A round circuit board has to be held square over a magnet that spins on a motor's shaft, so that it can read the angle. This part does that.

Datum is the machined seat on the motor's rear shield.
- Seat: a recess 50.2 mm across and 1 mm deep, with M2.5 threads on a 41 mm circle at 45°, 165° and 270°.
- Board: 47 mm across, 1.6 mm thick, held by the same three screws, which are 20 mm long and need about 6 mm in the metal.
- Magnet: its end is 10 mm above the seat, and the board's face must be 2.5 mm beyond that. Its hub is 15 mm across.
- A cover surrounds it all, 32 mm from the axis and 18 mm above the seat.

It sees about 100 °C and vehicle vibration. We make 10,000 motors a year with one in each.

The height is fixed by the magnet: 10 + 2.5 = 12.5 mm from seat to board. Three loose spacers would do that too, but a moulded ring also centres the board and goes on in one move. PBT-GF30 keeps its size at 100 °C.

- The ring is 50 mm outside at the foot, 0.1 mm a side inside its recess, with a wall of about 2.4 mm.
- A rim rises 1.2 mm past the board's seat, with a bore of 47.3 mm to centre the board. A small lead-in helps it in.
- Three posts, 6 mm across at the foot, stand round the screws and merge with the wall. The clamping force runs straight down them and does not bend the board.
- Screw holes widen from 2.9 mm upward for the mould's core.
- The three uneven angles let the carrier fit one way only.

CAD program (FreeCAD, mm):

```python
"""Encoder carrier."""

import math
import FreeCAD as App
import Part
from FreeCAD import Vector

M2_5_CLEAR = 2.9
FLANGE_T = 8
HOUSING_L = 89
REAR_AT = FLANGE_T + HOUSING_L
REAR_T = 5
CARRIER_SEAT_DEPTH = 1
ENCODER_CIRCLE, ENCODER_SCREW_ANGLES = 41, (45, 165, 270)  # uneven, so that carrier and board fit one way only
MOULD_DRAFT, CORE_DRAFT = 1, 0.6
BOARD_D, BOARD_AT = 47, 113.5
CARRIER_D, CARRIER_WALL, CARRIER_RIM, CARRIER_POST_D = 50, 2.4, 1.2, 6.6
CARRIER_AT = REAR_AT + REAR_T - CARRIER_SEAT_DEPTH
ORIGIN, AXIS_Z = Vector(0, 0, 0), Vector(0, 0, 1)


def tan(degrees):
    return math.tan(math.radians(degrees))


def section(corners):
    """Half a section (radius, z) to revolve about Z."""
    points = [Vector(radius, 0, z) for radius, z in corners]
    return Part.Face(Part.makePolygon(points + points[:1]))


def at_encoder_screws(bottom_radius, top_radius, height):
    """A cone at each encoder screw, with its seam facing outwards."""
    cone = Part.makeCone(bottom_radius, top_radius, height, Vector(ENCODER_CIRCLE / 2, 0, 0))
    return [cone.rotated(ORIGIN, AXIS_Z, angle) for angle in ENCODER_SCREW_ANGLES]


CARRIER_H = BOARD_AT - CARRIER_AT

outside, lean, top = CARRIER_D / 2, CARRIER_H * tan(CORE_DRAFT), CARRIER_H + CARRIER_RIM
ring = section([(outside - CARRIER_WALL - lean, 0), (outside, 0), (outside - lean, top), (BOARD_D / 2 + 0.4, top), (BOARD_D / 2 + 0.15, top - 0.4),
                (BOARD_D / 2 + 0.15, CARRIER_H), (outside - CARRIER_WALL, CARRIER_H)]).revolve(ORIGIN, AXIS_Z, 360)
# the seam of the ring lies inside the first post, so that it does not split the inner wall
ring = ring.rotated(ORIGIN, AXIS_Z, ENCODER_SCREW_ANGLES[0])

post_radius = CARRIER_POST_D / 2 - 0.3
posts = at_encoder_screws(post_radius, post_radius - CARRIER_H * tan(MOULD_DRAFT), CARRIER_H)
carrier = ring.multiFuse(posts).removeSplitter()

holes = at_encoder_screws(M2_5_CLEAR / 2, M2_5_CLEAR / 2 + lean, CARRIER_H)
carrier = carrier.cut(holes)

result = carrier
Part.show(result)
```
